Over a motorised drawer's mouth, this part must feel a hand or a badly placed plate anywhere along 150 mm and work two 2.6 N switches with less than 6 N. Taking y forward from a circuit board's face and z up from the bench, the switch plungers end at x ±60, y 7.3, z 174 and click after 0.25 mm; the front panel offers two open cradles at x ±60, y 8.55, z 198, each with 2.8 mm grooves in ribs 9.1 mm apart, and a slot 152.6 mm wide between the mouth's upper edge at z 164 and z 169.3. The panel's face there stands about 15 mm forward and falls back some 3.5 mm towards the ends; 1,500 are needed a year.

A hinge above the switches makes the whole length sensitive. A push in the middle at z 166.5 acts 31.5 mm below the pivots and the plungers 24 mm below them, so both click at 2 × 2.6 × 24 / 31.5 = 4 N.

A push at one arm clicks that arm's switch alone, at 2.6 × 24 / 31.5 = 2 N. The bar is open at the back and twists easily: 0.6° between the arms passes on about 2 N mm, and the far switch needs 2.6 × 24 = 62 N mm. At 20 mm from the middle the far arm gets a third of the push, 2 N of 6 N, so further out less than 6 N no longer works both switches. Either switch alone must therefore stop the drawer: their normally open contacts have to be wired in parallel.

Bar, arms and pivots are one PC-ABS moulding, so there is no pin to fit. The bar is 152 × 5 mm with 1.4 mm walls. It follows the panel's curve and stands 1 mm proud, so it is touched first. Two arms, 8 × 2.5 mm, rise to round pivots 2.5 mm across, and their backs rest on the plungers.

A web along the top runs back towards the board and stiffens the bar against bending, though hardly against twist. It ends 0.8 mm from the board and would touch it at about 1.5°, well after the switches click at 0.6°. Short tails behind the pivots end 0.8 mm from the board too and keep the bar in its open cradles.

The part in build123d (millimetres):

```python
"""Safety bar. It hangs in the fascia's cradles, so a push anywhere on it swings at least one arm onto its switch.

Here y runs backward, and the circuit board's face is at y = -46.2; x and z are the brief's.
"""

from functools import cache
from math import cos, radians, tan
from build123d import *

HALF = 85.5
TOP = 362
NOSE_Y, NOSE_Z, BOW_R, CROWN, BLEND_R = -61.5, 200, 2500, 4.5, 50
BROW_Y, SLOPE = -15, 21
MOUTH_TOP = 164
BAR_HALF, BAR_TOP, BAR_PROUD = 76, 169, 1
BAR_SWITCH_X = 60
BAR_PIVOT_Z = 198
BAR_ARM = (8, 2.5)
BAR_WALL = 1.4
BAR_STOP = 0.8
LOW_SWITCH = 7.3
PANEL_Y = -46.2
PANEL_BOARD = (140, 74)
BAR_PIVOT_Y, BAR_PIVOTS = PANEL_Y - LOW_SWITCH - BAR_ARM[1] / 2, [(s * BAR_SWITCH_X, BAR_PIVOT_Z) for s in (1, -1)]
BELOW = (Align.CENTER, Align.CENTER, Align.MAX)


@cache
def behind_face(inset):
    """All that lies behind the sloped and crowned front, or behind a skin so far inside it."""
    with BuildPart() as body:
        for x in (-HALF - 5, 0, HALF + 5):
            with BuildSketch(Plane.YZ.offset(x)) as section:
                brow = BROW_Y + inset / cos(radians(SLOPE))
                Polygon((20, 0), (20, TOP + 10), (brow + 10 * tan(radians(SLOPE)), TOP + 10), (brow - TOP * tan(radians(SLOPE)), 0), align=None)
                with Locations((NOSE_Y + CROWN * (x / HALF) ** 2 + BOW_R, NOSE_Z)):
                    Circle(BOW_R - inset, mode=Mode.INTERSECT)
                fillet(section.vertices().sort_by(Axis.X)[0], BLEND_R - inset)
        loft()
    return body.part


middle, height, (wide, thick) = Plane.XZ.offset(-BAR_PIVOT_Y), BAR_TOP - MOUTH_TOP, BAR_ARM
with BuildPart() as bar:
    for wall, mode in ((0, Mode.ADD), (BAR_WALL, Mode.SUBTRACT)):
        with BuildSketch(middle):
            with Locations((0, MOUTH_TOP + height / 2)):
                Rectangle(2 * (BAR_HALF - wall), height - 2 * wall)
        add(extrude(amount=10, taper=0.6, mode=Mode.PRIVATE) & behind_face(wall - BAR_PROUD), mode=mode)
    with BuildSketch(middle):  # a stiffening web, and tails by which the board keeps it in its cradles
        with Locations((0, BAR_TOP - BAR_WALL / 2)):
            Rectangle(PANEL_BOARD[0], BAR_WALL)
        with Locations(*BAR_PIVOTS):
            Rectangle(wide / 2, BAR_WALL)
    extrude(amount=BAR_PIVOT_Y - PANEL_Y + BAR_STOP, taper=0.6)
    with Locations(*[(x, BAR_PIVOT_Y, z) for x, z in BAR_PIVOTS]):
        Box(wide, thick, BAR_PIVOT_Z - BAR_TOP + 0.5, align=BELOW)
        Cylinder(thick / 2, wide + 5, rotation=(0, 90, 0))

result = bar.part
```
